We need the main housing of a motor wheel: it carries the tyre outside and is driven by a ring gear inside. Stations are from the tyre's middle plane.

- Tyre: solid rubber, 170 across and 47 wide, cured on; it needs a channel to sit in.
- Ring gear: 107 across, from -21.5 to -6.5, bringing 30 N m; straight-knurled, its crests 0.1 proud to bite into the housing.
- Far bearing: 32 outside, from -46.5 to -37.5, carrying 740 N.
- Cover: flange face at 28, 124 across; spigot 107.96 down to 22.5, with an O-ring at 25; six M4 screws at radius 58.5, reaching 20.8.
- Inside: a turning rotor, 100 across, from -3 to 28.5; a standing carrier, 78 across, down to -28, with a 28 mm hub to -37.
- Outside: the fork leg at -51.

The wheel carries 1,500 N, must keep out splashes, and should be light. 5,000 a year.

A light, closed bowl with a channel round it suits die casting in A380. Four slides form the channel; the seats are turned afterwards.

The channel's floor is 118 across, between rims of 140. That leaves 5.5 mm of metal round the ring gear and 5 round the cover's 108 mm bore. The channel's sides lean 3°.

The screws decide one detail. An M4 thread at radius 58.5 reaches 60.5, outside the channel's floor at 59, and would break through beside the rim. So a lug rises to radius 62 under each screw. The six lugs also key the tyre.

The ring gear is pressed into a 107 mm seat against a shoulder. Behind it the room narrows to a 4 mm end wall at -37. A boss, 42 across, goes on to -48, 3 mm from the fork leg. It holds the bearing in a tight seat against a 1.5 mm lip.

The model, in CadQuery:

```python
"""Shell."""

import math
import cadquery as cq

LEAD_IN = 0.5
EDGE = 0.3
RIM_R = 70
RIM_Z = 25
SEAT_R = 59
SEAT_Z, SEAT_DRAFT = 21.5, 3
LUG_R, LUG_W, LUG_Z, LUG_FLANK = 62, 4, 17.5, 45  # under each screw a lug stands up from the seat and keys the tyre
NECK_R = 62
SEAM_Z = 28
BORE_R = 54
GEAR_ROOM_R = 50.5
FAR_FACE_Z = -37
FAR_WALL = 4
FAR_BOSS_R = 21
FAR_BOSS_Z = -48
FAR_LIP_R, FAR_LIP = 14.5, 1.5
CONE_FOOT_R = 58
CONE_TOP_R = 46
SCREWS = 6
SCREW_R = 58.5
SCREW_D = 4
SCREW_PITCH = 0.7
SCREW_TAP_DEPTH, SCREW_DRILL_DEPTH = 8.5, 10.5
FAR_BEARING = (15, 32, 9, 20.4)  # 6002
WHEEL_SEAT_PRESS = 0.007
FAR_SEAT_R = FAR_BEARING[1] / 2 - WHEEL_SEAT_PRESS
FAR_BEARING_Z = FAR_BOSS_Z + FAR_LIP
DIE_DRAFT = 2
GEAR_Z = -14
RING_W, RING_R = 15, 53.5
RING_Z = GEAR_Z - RING_W / 2


def lean(height, degrees):
    """How far a drafted wall of that height leans."""
    return height * math.tan(math.radians(degrees))


def broken(corners):
    """A closed outline with its corners broken. A corner is (r, z), (r, z, "C", chamfer) or (r, z, "R", radius).
    Gives (point, via) pairs; via is the middle of the arc that ends at the point, or None."""
    path = []
    for k, (r, z, *cut) in enumerate(corners):
        at = cq.Vector(r, z)
        if not cut:
            path.append((at, None))
            continue
        back, on = ((cq.Vector(*corners[(k + way) % len(corners)][:2]) - at).normalized() for way in (-1, 1))
        half = back.getAngle(on) / 2
        kind, size = cut
        leg = size if kind == "C" else size / math.tan(half)
        via = at + (back + on).normalized() * (size / math.sin(half) - size) if kind == "R" else None
        path += [(at + back * leg, None), (at + on * leg, via)]
    return path


def half_section(corners):
    """The outline from which a round piece is revolved about z."""
    (start, _), *path = broken(corners)
    section = cq.Workplane("XZ").moveTo(start.x, start.y)
    for end, via in path:
        if via is not None:
            section = section.threePointArc((via.x, via.y), (end.x, end.y))
        else:
            section = section.lineTo(end.x, end.y)
    return section.close()


SEAT_ROOT_Z = SEAT_Z - lean(RIM_R - SEAT_R, SEAT_DRAFT)
SHELL_SEAT = [(RIM_R, -SEAT_Z), (SEAT_R, -SEAT_ROOT_Z, "R", 2), (SEAT_R, SEAT_ROOT_Z, "R", 2), (RIM_R, SEAT_Z)]


def make_lug():
    """A screw's lug on the tyre seat, on +x; it runs out in a ramp."""
    foot = SEAT_R - 1.5
    high = LUG_R - foot
    tip_y = LUG_W / 2
    foot_y = tip_y + lean(high, LUG_FLANK)
    ramp = (
        cq.Workplane("XZ")
        .polyline([(foot, LUG_Z - high), (LUG_R, LUG_Z), (LUG_R, SEAT_Z), (foot, SEAT_Z)])
        .close()
        .extrude(foot_y + 1, both=True)
    )
    return (
        cq.Workplane("XY", origin=(0, 0, LUG_Z - high))
        .polyline([(foot, -foot_y), (LUG_R, -tip_y), (LUG_R, tip_y), (foot, foot_y)])
        .close()
        .extrude(SEAT_Z - LUG_Z + high)
        .intersect(ramp)
    )


FAR_FLOOR_Z = FAR_FACE_Z + FAR_WALL
GEAR_ROOM_BEVEL = 6
GEAR_FLOOR_R = GEAR_ROOM_R - lean(RING_Z - FAR_FLOOR_Z - GEAR_ROOM_BEVEL, 2 * DIE_DRAFT)
SHELL_BORE = [(BORE_R, SEAM_Z, "C", 0.7), (BORE_R, RING_Z + RING_W + 2), (RING_R, RING_Z + RING_W), (RING_R, RING_Z), (GEAR_ROOM_R, RING_Z)]
SHELL_GEAR_ROOM = [(GEAR_FLOOR_R, FAR_FLOOR_Z + GEAR_ROOM_BEVEL, "R", 3), (GEAR_FLOOR_R - GEAR_ROOM_BEVEL, FAR_FLOOR_Z, "R", 3)]
SHELL_BEARING_SEAT = [(FAR_SEAT_R, FAR_FLOOR_Z, "C", LEAD_IN), (FAR_SEAT_R, FAR_BEARING_Z), (FAR_LIP_R, FAR_BEARING_Z)]
SHELL_FAR = [
    (FAR_LIP_R, FAR_BOSS_Z, "C", EDGE), (FAR_BOSS_R, FAR_BOSS_Z, "C", 1.5), (FAR_BOSS_R, FAR_FACE_Z, "R", 1),
    (CONE_TOP_R, FAR_FACE_Z, "R", 1), (CONE_FOOT_R, -RIM_Z, "R", 1), (RIM_R, -RIM_Z, "R", 1)]
SHELL_NECK = [(RIM_R, RIM_Z, "R", 1), (NECK_R, RIM_Z, "R", 0.5), (NECK_R, SEAM_Z, "C", 0.2)]


def make_shell_casting(corners):
    """The shell about that half section, with its screw lugs."""
    lug = make_lug()
    shell = half_section(corners).revolve(360, (0, 0), (0, 1))
    for k in range(SCREWS):
        shell = shell.union(lug.rotate((0, 0, 0), (0, 0, 1), k * 360 / SCREWS))
    return shell


casting = make_shell_casting(SHELL_SEAT + SHELL_NECK + SHELL_BORE + SHELL_GEAR_ROOM + SHELL_BEARING_SEAT + SHELL_FAR)
result = (
    casting.copyWorkplane(cq.Workplane("XY", origin=(0, 0, SEAM_Z)))
    .polarArray(SCREW_R, 0, 360, SCREWS)
    .hole(SCREW_D, SCREW_TAP_DEPTH)
    .copyWorkplane(cq.Workplane("XY", origin=(0, 0, SEAM_Z)))
    .polarArray(SCREW_R, 0, 360, SCREWS)
    .hole(SCREW_D - SCREW_PITCH, SCREW_DRILL_DEPTH)
)
```
